We need the insulating rail of a 380 V busway, 20,000 a year. Heights run from its underside, widths from its centre plane.

- Seven copper strips, 6.3 × 1.5 mm. Rubbing faces: 16.25 mm out on both sides at heights 14, 27.5 and 41; one facing down at 50.25. Brushes 4 mm thick press on them with up to 6 N. Poles need 5.5 mm air, 10 mm surface.
- A carrier 96 mm long travels 50 mm inside. Its wheels run at height 2, from 8.2 to 14 mm out, with 50 N on one. Its 10 mm neck hangs out below; fingers must stay out. Its skids pass at heights 2.3 (front) and 5.3 (back), and it must enter one way only.
- Hanger feet, 20 × 1.5 mm, support the underside 73.5 mm from the open end, reaching in to 8 mm; 3 mm tongues reach 5.8 mm. Load 100 N.
- Cover pegs, 3.55 mm, enter both sides at height 7, 7 mm from the feed end.

Everything but the holes and the end notches runs lengthwise, so this is a PVC extrusion, sawn to 151 mm, notched and drilled. The outside is 44 × 56 mm with 2 mm walls.

Each strip slides in behind two 1 mm claws, 5.2 mm apart, which pass the brush with 0.6 mm each side. A rib behind the strip takes the brush force. The path from strip to strip round the claws is about 20 mm, but across plain cut ends it would be only about 9 mm, short of the 10 mm asked. At each end, both side walls therefore have notches 2 mm wide and 3 mm deep, sawn in from the end at heights 20.75 and 34.25, midway between the strips. Even where the cover's collar bridges a notch from outside, the path is 5 mm over the cut end to the notch's outer corner, 2 mm across the notch and 5 mm on to the next strip, about 12 mm in all.

The slot is 11 mm wide, under a 12 mm test finger. Its back flange stands 3 mm higher than the front one, so a reversed carrier is blocked.

Lips below the floor form 2 mm channels for the hanger's feet. They are relieved from beneath to keep the walls even. Holes of 3.8 mm take pegs and tongues. The tongue drill also cuts a groove 1.15 mm deep across the floor's underside, a local thin spot that I accept because the hanger's feet lie right under it.

The part in CadQuery (millimetres):

```python
"""Housing."""

import cadquery as cq

RAIL_L, RAIL_W, RAIL_H, RAIL_R, RAIL_WALL = 151, 44, 56, 3, 2  # the far end lies in the cover's collar
SLOT, LIP_DROP, LIP_REACH, CHANNEL = 11, 6, 13.5, 2  # slot narrower than a finger; side channels take the hanger's feet
KEY_H = 3  # one slot flange is higher, so that the tap-off enters one way only
RIB, RIB_R, BACK_RIB, CLAW_T, CLAW_GAP, GROOVE_PLAY, CLAW_PLAY = 1.5, 0.3, 1.4, 1, 5.2, 0.2, 0.3  # inner ribs
STRIP_W, STRIP_T, STRIP_DEPTH, LEVELS = 6.3, 1.5, 5.75, (41, 27.5, 14)
STRIP_Y = RAIL_W / 2 - STRIP_DEPTH
STRIP_Z = RAIL_H - STRIP_DEPTH
HANGER_X = 73.5
STRAP_T = 1.5
PEG_X = 144
PEG_Z = 7
PEG_HOLE = 3.8
PEG_HOLES = [(PEG_X, PEG_Z), (HANGER_X, -STRAP_T / 2)]  # for the cover's pegs and for the hanger's tongues
NOTCH_W, NOTCH_DEPTH = 2, 3  # end notches lengthen the surface path from strip to strip
NOTCH_LEVELS = [(LEVELS[0] + LEVELS[1]) / 2, (LEVELS[1] + LEVELS[2]) / 2]


def bar(width, height, y, z):
    """A bar along the whole rail, centred on y and standing on z."""
    return cq.Workplane("YZ").center(y, z + height / 2).rect(width, height).extrude(RAIL_L)


def strip_holder():
    # two claws, and a rib that backs the strip against the brush
    room = STRIP_DEPTH - RAIL_WALL
    groove = STRIP_W + 2 * GROOVE_PLAY
    return (
        bar(groove + 2 * RIB, CLAW_T + CLAW_PLAY + room, 0, -CLAW_PLAY - CLAW_T)
        .cut(bar(CLAW_GAP, CLAW_T, 0, -CLAW_PLAY - CLAW_T))
        .cut(bar(groove, CLAW_PLAY + room, 0, -CLAW_PLAY))
        .union(bar(BACK_RIB, room - STRIP_T, 0, STRIP_T))
    )


def is_sharp(edge):
    """True away from the rail's four rounded corners."""
    c = edge.Center()
    return abs(c.y) < RAIL_W / 2 - 2 * RAIL_R or 2 * RAIL_R < c.z < RAIL_H - 2 * RAIL_R


inside = (
    bar(RAIL_W - 2 * RAIL_WALL, RAIL_H - 2 * RAIL_WALL, 0, RAIL_WALL)
    .edges("|X")
    .fillet(RAIL_R - RAIL_WALL)
)
housing = (
    bar(RAIL_W, RAIL_H, 0, 0)
    .edges("|X")
    .fillet(RAIL_R)
    .cut(inside)
    .union(bar(2 * LIP_REACH, LIP_DROP - CHANNEL, 0, -LIP_DROP))
    .union(bar(SLOT + 2 * RAIL_WALL, LIP_DROP, 0, -LIP_DROP))
    .cut(bar(SLOT, LIP_DROP + RAIL_WALL, 0, -LIP_DROP))
)

for side in (-1, 1):  # the lips are hollow, for an even wall
    housing = housing.cut(
        bar(
            LIP_REACH - RIB - SLOT / 2 - RAIL_WALL,
            LIP_DROP - CHANNEL - RAIL_WALL,
            side * (SLOT / 2 + RAIL_WALL + LIP_REACH - RIB) / 2,
            -LIP_DROP,
        )
    )

housing = housing.union(bar(RAIL_WALL, KEY_H, SLOT / 2 + RAIL_WALL / 2, RAIL_WALL))

holder = strip_holder()
housing = housing.union(holder.translate((0, 0, STRIP_Z)))
for side in (-1, 1):
    turned = holder.rotate((0, 0, 0), (1, 0, 0), -90 * side)
    for z in LEVELS:
        housing = housing.union(turned.translate((0, side * STRIP_Y, z)))

housing = housing.edges("|X").filter(is_sharp).fillet(RIB_R)

pegs = cq.Workplane("XZ").pushPoints(PEG_HOLES).circle(PEG_HOLE / 2).extrude(RAIL_W, both=True)
notches = (  # sawn through both side walls, at both ends
    cq.Workplane("XZ")
    .pushPoints([(x, z) for x in (0, RAIL_L) for z in NOTCH_LEVELS])
    .rect(2 * NOTCH_DEPTH, NOTCH_W)
    .extrude(RAIL_W, both=True)
)
result = housing.cut(pegs).cut(notches)
```
